Behind the door of a tea cabinet stands a water jug that should be hidden but aired. This part fills the door's frame and is the cabinet's main ornament.

Requirements:
- Frame opening: 263.5 wide, 504 high.
- Grooves round it: 8 deep, 12.6 wide, starting 4.7 from the door's back.
- Soft spacers in the side grooves, 4 thick when free, keep the part centred. They work when squeezed to between 1 and 4.
- The front must not stand out past the frame's face, 24 from the door's back.
- A traditional landscape or water motif, seen from close by, with air passing through it.
- It carries no load except a hand wiping it.
- Humidity from 30 to 70%, which moves wood moisture about 4 points each way. It must neither push the frame apart nor drop out.
- 300 a year.

Carving and piercing would expose the layers of plywood, so I use solid cherry, edge-glued, 12 mm thick with the grain upright. The price is movement. At 274.5 mm wide it swells or shrinks about 2.7 mm, so it has 2.5 mm of room on each side and still sits 5.5 mm in the grooves. Along the grain 0.4 mm at each end is enough.

The ornament is a round medallion, slightly above the middle: rows of fish scales behind two hills. The scales are pierced within a 188 mm circle and let the air through; the hills stay solid, with a shallow line cut into them.

The CNC router sets the details. The field is sunk 3 mm inside a raised ring, with a 4 mm cove round it. Webs between scales are 4 mm wide and 9 mm thick, with rounded front edges. The openings' corners keep a 1.5 mm radius, so a 3 mm cutter reaches them.

CAD program (CadQuery, mm):

```python
"""Door panel. Solid boards, edge-glued with the grain upright, that float in the frame. The origin is the medallion's centre, on the panel's face."""

import math

import cadquery as cq

WIDTH = 800
HEIGHT = 755
POST_W = 35
RAIL_H = 35
HEAD_H = 40
TOP_T = 40
BOTTOM_Z = 52
POST_H = HEIGHT - TOP_T
HEAD_Z = POST_H - HEAD_H
FLOOR_Z = BOTTOM_Z + RAIL_H
POST_X = (WIDTH - POST_W) / 2
BAY_W = POST_X - POST_W
BAY_H = HEAD_Z - FLOOR_Z
FIT = 0.2
GROOVE_D = 8
SAW_PLAY = 0.4
DOOR_GAP = 2
STILE_W = 40
DOOR_W = BAY_W - 2 * DOOR_GAP
DOOR_H = BAY_H - 2 * DOOR_GAP
DOOR_PANEL_T = 12
SIDE_ROOM = 2.5
MEDALLION_UP, PIERCED_R, RING_IN, RING_OUT, RELIEF, COVE_R = 28, 94, 96, 105, 3, 4
SCALE_PITCH, SCALE_RISE, SCALE_Y, WEB, WEB_R = 57, 30, 2.5, 4, 1.5
CUSP_R = 1.5  # the scales' points keep a cutter's radius
HILLS = [(-100, -70, 0), (-66, -54, 30), (-29, -13, 10), (9, -62, 22), (52, -22, 8), (100, -88, 0)]  # x, y, corner radius
HILL_LINE = [(-56, -61, 0), (-29, -31, 4), (8, -78, 30), (50, -39, 4), (65, -59, 0)]
LINE_W, LINE_D = 3, 1.5


def rounded_line(points):
    line = cq.Workplane("XY").moveTo(*points[0][:2])
    for before, (x, y, r), after in zip(points, points[1:], points[2:]):
        corner = cq.Vector(x, y)
        back = (cq.Vector(*before[:2]) - corner).normalized()
        ahead = (cq.Vector(*after[:2]) - corner).normalized()
        setback = r / math.tan(back.getAngle(ahead) / 2)
        start, end = corner + back * setback, corner + ahead * setback
        line = line.lineTo(start.x, start.y).tangentArcPoint(end, relative=False)
    return line.lineTo(*points[-1][:2])


def fish_scales():
    """The medallion's openings: each row of scales overlaps the row above, and two hills stand in front."""
    scales = cq.Sketch()
    for row in range(3, -3, -1):
        count = 4 if row % 2 else 5
        scales.push([(SCALE_PITCH * (i - (count - 1) / 2), SCALE_Y + row * SCALE_RISE) for i in range(count)])
        if row < 3:
            scales.circle((SCALE_PITCH + WEB) / 2, mode="s")
        scales.circle((SCALE_PITCH - WEB) / 2)
    hills = rounded_line(HILLS).lineTo(RING_OUT, -RING_OUT).lineTo(-RING_OUT, -RING_OUT).close()
    scales.reset().circle(PIERCED_R, mode="i").face(hills.val(), mode="s").clean()
    return [
        wire
        for face in scales
        if face.Area() > 4 * WEB**2
        for inner in face.outerWire().offset2D(-CUSP_R)
        for wire in inner.offset2D(CUSP_R)
    ]


hidden = 2 * (STILE_W - GROOVE_D)
board = (
    cq.Workplane("XY")
    .center(0, -MEDALLION_UP)
    .rect(DOOR_W - hidden - 2 * SIDE_ROOM, DOOR_H - hidden - 2 * SAW_PLAY)
    .extrude(-DOOR_PANEL_T)
)

relief = (
    cq.Sketch()
    .push([((RING_OUT + COVE_R) / 2, -RELIEF / 2)])
    .rect(RING_OUT + COVE_R, RELIEF)
    .push([(RING_OUT + COVE_R, COVE_R - RELIEF)])
    .circle(COVE_R)
    .push([((RING_IN + RING_OUT) / 2, -RELIEF)])
    .slot(RING_OUT - RING_IN - 2 * RELIEF, 2 * RELIEF, mode="s")
    .reset()
    .clean()
)
board = board.cut(cq.Workplane("XZ").placeSketch(relief).revolve(360, (0, 0), (0, 1)))

openings = cq.Workplane("XY").newObject(fish_scales()).toPending().extrude(-DOOR_PANEL_T)
board = board.cut(openings)

reach = RING_IN - FIT
fret = cq.selectors.BoxSelector(
    (-reach, -reach, -RELIEF - FIT), (reach, reach, -RELIEF + FIT), boundingbox=True
)
board = board.edges(fret).fillet(WEB_R)

hill_line = rounded_line(HILL_LINE).offset2D(LINE_W / 2).extrude(-RELIEF - LINE_D)
result = board.cut(hill_line)
```
